This ring closes a tube socket from the front. It passes the tube's pull, up to 1330 N, from a toothed steel ring to the socket's brass nose, which is rolled over it after assembly.

Depths are from the release sleeve's face at rest; the rolled nose begins at 4.6 mm. The socket's bore is 40 mm. Inside, the rolled nose is an arc of 4.5 mm radius, centred 15.5 mm from the axis at 9.4 mm deep, and leaves a 35.5 mm opening. The steel ring's rim lies at 9.4 mm, 39.7 mm outside; its teeth start to bend inward at 18.2 mm radius.

A release sleeve slides through the middle. It is 31.6 mm outside, with a 33 mm barb from 6.7 to 7.5 mm deep. It moves 1.5 mm inward from rest, where its face is at zero, and your ring must keep it from coming out. A tool must reach the sleeve. Damp, up to 80 °C. Yearly need: 200,000.

The pull arrives at the back and leaves through a curved shoulder at the front. I mould the ring in acetal, which slides well against the sleeve and is strong enough: between 35.5 and 39.7 mm diameter the nose bears with 1330 / 248 mm² = 5.4 MPa.

The shoulder follows the nose's inner arc, so the brass closes onto full contact. The outside is 39.7 mm, centred by the socket. The back face is flat and runs in to 34.4 mm diameter, so it supports the roots of the teeth as well as the rim.

The bore is 31.9 mm and ends at 6.7 mm in a shoulder that catches the barb by 0.55 mm a side. Behind it the bore opens from 33.4 to 34.4 mm, so the barb can travel inward. The front face lies at 3.2 mm, which leaves the sleeve proud by more than its 1.5 mm stroke.

CAD program (CadQuery, mm):

```python
"""Cartridge."""

from math import radians, sqrt, tan
import cadquery as cq

DRAFT = tan(radians(0.6))  # moulded rings
EDGE = 0.2
SOCKET_D = 42
NOSE_ROOT = 9.4
NOSE_R = 5.5
NOSE_WALL = 1
SOCKET_BORE = SOCKET_D - 2 * NOSE_WALL
BARB_D, BARB_AT, BARB_LAND = 33, 6.7, 0.8
CARTRIDGE_D, CARTRIDGE_FACE = 35.4, 3.2
CARTRIDGE_BORE, CARTRIDGE_BACK_BORE = 31.9, 34.4  # its back face carries the teeth's roots under a pull
RING_D = SOCKET_BORE - 0.3  # the socket's bore centres this ring and the toothed steel ring
GRAB_AT = 9.4

bore, front, r = CARTRIDGE_BORE / 2, CARTRIDGE_D / 2, NOSE_R - NOSE_WALL
shoulder = [
    (x, NOSE_ROOT - sqrt(r ** 2 - (x - SOCKET_D / 2 + NOSE_R) ** 2))
    for x in (front, (front + RING_D / 2) / 2, RING_D / 2)
]  # where the rolled nose bears

cartridge = (
    cq.Workplane("XZ")
    .moveTo(*shoulder[2])
    .lineTo(RING_D / 2, GRAB_AT)
    .lineTo(CARTRIDGE_BACK_BORE / 2, GRAB_AT)
    .lineTo(BARB_D / 2 + EDGE, BARB_AT + BARB_LAND)
    .lineTo(BARB_D / 2 + EDGE, BARB_AT)
    .lineTo(bore, BARB_AT)
    .lineTo(bore + DRAFT * (BARB_AT - CARTRIDGE_FACE), CARTRIDGE_FACE)
    .lineTo(front - 2 * EDGE, CARTRIDGE_FACE)
    .tangentArcPoint((front, CARTRIDGE_FACE + 2 * EDGE), relative=False)
    .lineTo(*shoulder[0])
    .threePointArc(shoulder[1], shoulder[2])
    .close()
    .revolve(360, (0, 0, 0), (0, 1, 0))
)

result = cartridge
```
